Air trapped over the meat has to escape through the piston, and meat must not. We want a small valve pin for this. z is measured up from the piston's underside.

The piston has, on one axis: a recess 20 mm in diameter up to z = 4.5, a pocket 10.5 mm in diameter up to z = 13, and a 7.2 mm hole out through the top at z = 17. A coil spring, 8.5 mm outside and 7.3 mm inside, sits in the pocket and pushes the pin down with up to 3 N. On top, an M4 x 8 screw with a 9 mm washer (0.8 thick) and a lock washer (0.9 thick) keeps the pin in; the washer rests on the piston. A groove 3 mm wide and 3 mm deep runs across the top there, through the hole, and lets air out under the washer.

Open, the pin should be flush with the underside. Rising meat must close it within 2 mm. It needs a way to be held while the screw is turned. Food contact, washed daily, 3,000 a year.

The pin is a headed stem in 304, turned from bar, which suits food contact and daily washing.

The head is 16 mm across and 2.5 mm thick. Flush with the underside, its top is at z = 2.5, so it has 2 mm to rise before it meets the recess's floor at 4.5. There it overlaps the pocket by 2.75 mm all round. Open, air passes a 2 mm ring round the head. Meat closes it early: 3 N / 201 mm² is about 0.15 bar.

The stem is 6 mm, which leaves 0.6 mm a side in the hole for air and passes inside the spring. It is 14.5 mm long and ends level with the piston's top at z = 17, where the washer stops it.

The end is tapped M4, 9 mm deep; the screw reaches 8 - 1.7 = 6.3 mm in. A slot 2 mm wide and 1.2 mm deep across the head takes a screwdriver, which holds the pin while the screw is turned.

The part in OpenSCAD (millimetres):

```openscad
/* Vent pin. Here z = 0 is the top of the head, 2.5 above the piston's underside when the vent is open. */

$fn = 96;

PISTON_RIM = 17;
VENT_RECESS = [20, 4.5];
VENT_HEAD = [16, 2.5];
VENT_STEM = 6;
VENT_LIFT = 2;
VENT_THREAD = 9;
VENT_DRILL = 11;
DRIVER_SLOT = [2, 1.2];
VENT_Z = VENT_RECESS[1] - VENT_LIFT;
top = PISTON_RIM - VENT_Z;
eps = 0.01;

// A body of revolution about Z, from corners [r, z].
module turned(corners) {
    rotate_extrude() polygon(corners);
}

// A blind hole down from z = 0, with the point of a 140 degree drill.
module drilled(d, depth) {
    turned([[0, 0], [0, -depth - drill_point(d)], [d / 2, -depth], [d / 2, 0]]);
}

function drill_point(d) = d / 2 * tan(20);

module tapped(d, drill, length, depth) {
    drilled(drill, depth);
    translate([0, 0, -length]) cylinder(d = d, h = length + eps);
}

function vent_pin_profile() =
    let (r = VENT_HEAD[0] / 2, stem = VENT_STEM / 2)
    [[0, -VENT_HEAD[1]], [r, -VENT_HEAD[1]], [r, 0], [stem, 0], [stem, top - 0.2], [stem - 0.2, top]];

// a screwdriver holds the pin here while its screw is turned
module slot() {
    translate([-VENT_HEAD[0], -DRIVER_SLOT[0] / 2, -VENT_HEAD[1] - eps])
        cube([2 * VENT_HEAD[0], DRIVER_SLOT[0], DRIVER_SLOT[1] + eps]);
}

module pin() {
    difference() {
        turned(concat(vent_pin_profile(), [[0, top]]));
        translate([0, 0, top]) tapped(4, 3.3, VENT_THREAD, VENT_DRILL);
        slot();
    }
}

pin();
```
